- Last gear of a small robot's drive; it turns the wheel's axle at a quarter of its mate's speed.
- Datum: a shoulder on the axle; distances run inward from it.
- Axle: 3 mm from 0 inward, with a knurl raised by 0.1 mm from 2 to 7; 4 mm before the shoulder.
- Mate: acetal, 12 teeth, module 0.5, 20°, profile shift +0.3, 15 mm away, teeth from −1.5 to 3.
- Thrust faces: a half ring, 5 to 8 mm in diameter, at −0.2; a bearing end 6 mm wide at 8.3.
- Torque: 0.11 N m when the wheel is held; normally 0.03 N m at about 90 rpm.
- Dry, open to classroom dust.
- 4,000 a year.

A quarter of the speed from 12 teeth means 48. A shift of −0.3 balances the mate's +0.3, so the centres stay at 15 mm. The tip radius is 12.35 mm.

Acetal runs dry against its mate. At 4,000 a year, moulding gives teeth, hub and bore in one shot, with no cutting.

With the wheel held, a tooth carries 0.11 / 0.012 = 9.2 N. On a 2.5 mm face that is about 21 MPa, taking a form factor of 0.35.

The web is sunk 0.6 mm on both sides, which leaves 1.3 mm and keeps thick plastic away from the teeth. Inside 8.4 mm the face stays full, for the thrust ring.

A 7 mm hub makes the gear 8 mm long. It fills the space to the inner bearing with 0.5 mm of float in all, and gives the 2.98 mm bore a long grip on the knurl.

CAD program (FreeCAD, mm):

```python
"""Output gear."""

import FreeCAD as App
import Part
from FreeCAD import Vector
from math import acos, cos, degrees, pi, radians, sin, tan


def polar(radius, angle):
    return Vector(radius * cos(radians(angle)), radius * sin(radians(angle)), 0)


DRAFT = 0.6
LEAD_IN = 0.3
ROOT_R = 0.5
PRESS_BORE = 2.98
MODULE = 0.5
WHEEL_TEETH = 48
SHIFT = 0.3
BACKLASH = 0.1
PRESSURE_ANGLE = 20
GEAR_W = 2.5
GEAR_RIM_D = 19
GEAR_HUB_D = 8.4
GEAR_RECESS = 0.6
OUTPUT_HUB_D, OUTPUT_L = 7, 8


def near(a, b):
    return abs(a - b) < 0.01


def mouth(bore):
    """The chamfer of a bore in a face that looks up."""
    return Part.makeCone(bore / 2, bore / 2 + LEAD_IN, LEAD_IN, Vector(0, 0, -LEAD_IN))


def drafted(diameter, height):
    """A round boss or core, with draft from its root."""
    return Part.makeCone(diameter / 2, diameter / 2 - height * tan(radians(DRAFT)), height)


def roots(shape, level):
    """The edges round the recess floor at that level."""
    return [e for e in shape.Edges if near(e.CenterOfMass.z, level)]


def gear_outline(teeth, shift):
    """Involute teeth, the first on +x."""
    pitch_r = MODULE * teeth / 2
    base_r = pitch_r * cos(radians(PRESSURE_ANGLE))
    tip_r, root_r = pitch_r + MODULE * (1 + shift), pitch_r - MODULE * (1.25 - shift)
    thickness = MODULE * (pi / 2 + 2 * shift * tan(radians(PRESSURE_ANGLE))) - BACKLASH / 2

    def involute(r):
        angle = acos(min(base_r / r, 1))
        return tan(angle) - angle

    def flank(r, middle, way):
        return polar(r, middle + way * degrees(thickness / (2 * pitch_r) + involute(pitch_r) - involute(r)))

    round_r = root_r + MODULE / 4  # the round root ends where the mate's tip reaches
    start_r, step = max(base_r, round_r), 360 / teeth
    radii = (start_r, (start_r + tip_r) / 2, tip_r)
    edges = []
    for middle in (k * step for k in range(teeth)):
        for way in (-1, 1):
            edges.append(Part.Arc(*[flank(r, middle, way) for r in radii]).toShape())
            if round_r < start_r:
                edges.append(Part.LineSegment(flank(round_r, middle, way), flank(start_r, middle, way)).toShape())
        edges.append(Part.LineSegment(flank(tip_r, middle, -1), flank(tip_r, middle, 1)).toShape())
        edges.append(Part.Arc(flank(round_r, middle, 1), polar(root_r, middle + step / 2), flank(round_r, middle + step, -1)).toShape())
    return Part.Face(Part.Wire(Part.sortEdges(edges)[0]))


def gear_wheel():
    """48 teeth on a rim, with the web in the middle."""
    wheel = gear_outline(WHEEL_TEETH, -SHIFT).extrude(Vector(0, 0, GEAR_W))
    for z in (0, GEAR_W - GEAR_RECESS):
        rim = Part.makeCylinder(GEAR_RIM_D / 2, GEAR_RECESS, Vector(0, 0, z))
        hub = Part.makeCylinder(GEAR_HUB_D / 2, GEAR_RECESS, Vector(0, 0, z))
        wheel = wheel.cut(rim.cut(hub))
    return wheel.makeFillet(ROOT_R, [e for level in (GEAR_RECESS, GEAR_W - GEAR_RECESS) for e in roots(wheel, level)])


gear = gear_wheel().fuse(drafted(OUTPUT_HUB_D, OUTPUT_L)).removeSplitter()
gear = gear.cut(Part.makeCylinder(PRESS_BORE / 2, OUTPUT_L + 2, Vector(0, 0, -1)))
gear = gear.cut(mouth(PRESS_BORE).rotated(Vector(0, 0, 0), Vector(1, 0, 0), 180))

result = gear
Part.show(result)
```
